Two columns carry a glue robot's bridge above its deck. This is the right one; cables climb it.

Datum: deck, inner face, front edge; x outward, y rearward, z up.

- Deck: M8 bolts from below at x 10.5, y 17 and 101; 5 mm dowels at x 7.5, y 33 and 85.
- Beam plate against a face at y 24, z 304 to 438: M6 at x 7.5, z 319, 351, 423; 5 mm dowel at z 387.
- Beam end plate on x 15, above z 298: M5 at (y, z) 57, 426; 95, 426; 101, 311.
- Cables enter at x 5 to 16.5, y 45 to 73, and leave inward near z 320.
- Side cover at x 26; M3 at front and rear, y 0 and 118, x 7.5, z 18 and 284.
- Load: 110 N up to 155 mm ahead of the beam face; 35 N sideways, shared by both columns.

Sideways stiffness and a cable way compete for the same thin space. I mill the column from 6061-T6 and anodise it bronze.

Above z 298 the end plate limits it to 15 mm. Below, the cover leaves room for 24 mm, so I make a channel there: a 5 mm web with a 13 mm flange at front and rear, open outward for the cables. Its second moment is about 55,000 mm⁴; at 15 mm deep the same channel would have 13,500. With both ends held, its half of the 35 N moves it 17.5 x 298³/(12 x 69,000 x 55,000) = 0.01 mm.

The pocket starts 40 mm above the deck. Below it only the 28 mm cable duct is cut, so the M8 threads sit in solid metal, 25 mm deep.

The column is stepped at z 298, so the beam plate bears on a milled face behind the front edge. The M6 holes are 18 mm deep and stop 3 mm short of the duct.

CAD program (OpenSCAD, mm):

```openscad
// Right column, drawn in the robot's place: the origin is the robot's middle, at its front edge, on the bench.
// The brief's datum lies at (215.5, 361, 148); the axes point the same way.

$fn = 96;
eps = 0.01;

SKIN = 1;
DOWEL = 5;
DOWEL_DEEP = 10;
LEAD_IN = 0.5;
EDGE_DEEP = 10;  // M3 holes for the covers
DECK_Z = 148;
BED_T = 10;
BED_TOP = DECK_Z - SKIN;
BED_Z = BED_TOP - BED_T;
PLATE_T = 12;
SEAT = 1;
BACK_W = SEAT - PLATE_T;
BEAM_Y = 374;
BEAM_Z = 519;
BEAM_V = 67;
COLUMN_X = [215.5, 230.5];
COLUMN_Y = [361, 479];
COLUMN_TOP = BEAM_Z + BEAM_V;
COLUMN_MID = (COLUMN_X[0] + COLUMN_X[1]) / 2;
COLUMN_RIB_X = 239.5;  // below the beam each column is a channel that fills its cover
COLUMN_BOLT_X = 226;
COLUMN_BOLT_Y = [378, 462];
COLUMN_DOWEL_Y = [394, 446];
COLUMN_SCREW_Z = [166, 432];
DUCT_X = 220.5;  // the cables' way up each column
DUCT_Y = 420;
DUCT_W = 28;
DUCT_OUT_Z = 468;
DUCT_TOP = 490;
DUCT_WINDOW = [24, 40];
COLUMN_POCKET_W = 92;
COLUMN_POCKET_Z = [188, 422];
BEAM_BOTTOM = 446;
BEAM_BOLTS = [-52, -20, 52];  // heights from the beam's middle
BEAM_DOWELS = [16];
END_SCREWS = [[418, 574], [456, 574], [462, 459]];

// Directions for holes, which run along +z until turned
TO_LEFT = [0, -90, 0];
TO_BACK = [-90, 0, 0];
TO_FRONT = [90, 0, 0];
TO_TOP = [0, 0, 0];

step_y = BEAM_Y - BACK_W;
step_z = BEAM_BOTTOM;
outer = COLUMN_X[1];

function around(middle, size) = [middle - size / 2, middle + size / 2];

module block(xs, ys, zs) {
    translate([xs[0], ys[0], zs[0]])
        cube([xs[1] - xs[0], ys[1] - ys[0], zs[1] - zs[0]]);
}

// An outline in y and z, extruded along x.
module prism(xs) {
    translate([xs[0], 0, 0])
        rotate([90, 0, 90])
            linear_extrude(height = xs[1] - xs[0])
                children();
}

// A pocket with round corners.
module rounded(ys, zs, xs, radius) {
    prism(xs)
        translate([ys[0], zs[0]])
            offset(r = radius) offset(delta = -radius)
                square([ys[1] - ys[0], zs[1] - zs[0]]);
}

module drill(d, mouths, way, depth) {
    for (mouth = mouths)
        translate(mouth) rotate(way)
            translate([0, 0, -eps])
                cylinder(d = d, h = depth + eps);
}

// A reamed or bored hole with its lead-in.
module bore(d, mouths, way, depth) {
    drill(d, mouths, way, depth);
    for (mouth = mouths)
        translate(mouth) rotate(way)
            translate([0, 0, -eps])
                cylinder(r1 = d / 2 + LEAD_IN + eps, r2 = d / 2, h = LEAD_IN + eps);
}

module column() {
    difference() {
        union() {
            prism(COLUMN_X)
                offset(r = -6) offset(delta = 6)
                    polygon([
                        [COLUMN_Y[0], DECK_Z],
                        [COLUMN_Y[1], DECK_Z],
                        [COLUMN_Y[1], COLUMN_TOP],
                        [step_y, COLUMN_TOP],
                        [step_y, step_z],
                        [COLUMN_Y[0], step_z]
                    ]);
            block([COLUMN_X[0], COLUMN_RIB_X], COLUMN_Y, [DECK_Z, step_z - 1]);
        }

        duct = [DUCT_X, COLUMN_RIB_X + eps];  // under the cover
        rounded(around(DUCT_Y, DUCT_W), [BED_Z, DUCT_TOP], duct, 6.5);
        rounded(around(DUCT_Y, COLUMN_POCKET_W), COLUMN_POCKET_Z, duct, 10);
        rounded(around(DUCT_Y, DUCT_WINDOW[0]), around(DUCT_OUT_Z, DUCT_WINDOW[1]),
                [COLUMN_X[0] - eps, outer + eps], 6.5);

        drill(5, [for (p = END_SCREWS) [outer, p[0], p[1]]], TO_LEFT, 12.5);
        drill(8, [for (y = COLUMN_BOLT_Y) [COLUMN_BOLT_X, y, DECK_Z]], TO_TOP, 25);
        bore(DOWEL, [for (y = COLUMN_DOWEL_Y) [COLUMN_MID, y, DECK_Z]], TO_TOP, DOWEL_DEEP + 1);
        drill(6, [for (v = BEAM_BOLTS) [COLUMN_MID, step_y, BEAM_Z + v]], TO_BACK, 18);
        bore(DOWEL, [for (v = BEAM_DOWELS) [COLUMN_MID, step_y, BEAM_Z + v]], TO_BACK, DOWEL_DEEP);
        drill(3, [for (z = COLUMN_SCREW_Z) [COLUMN_MID, COLUMN_Y[0], z]], TO_BACK, EDGE_DEEP);
        drill(3, [for (z = COLUMN_SCREW_Z) [COLUMN_MID, COLUMN_Y[1], z]], TO_FRONT, EDGE_DEEP);
    }
}

column();
```
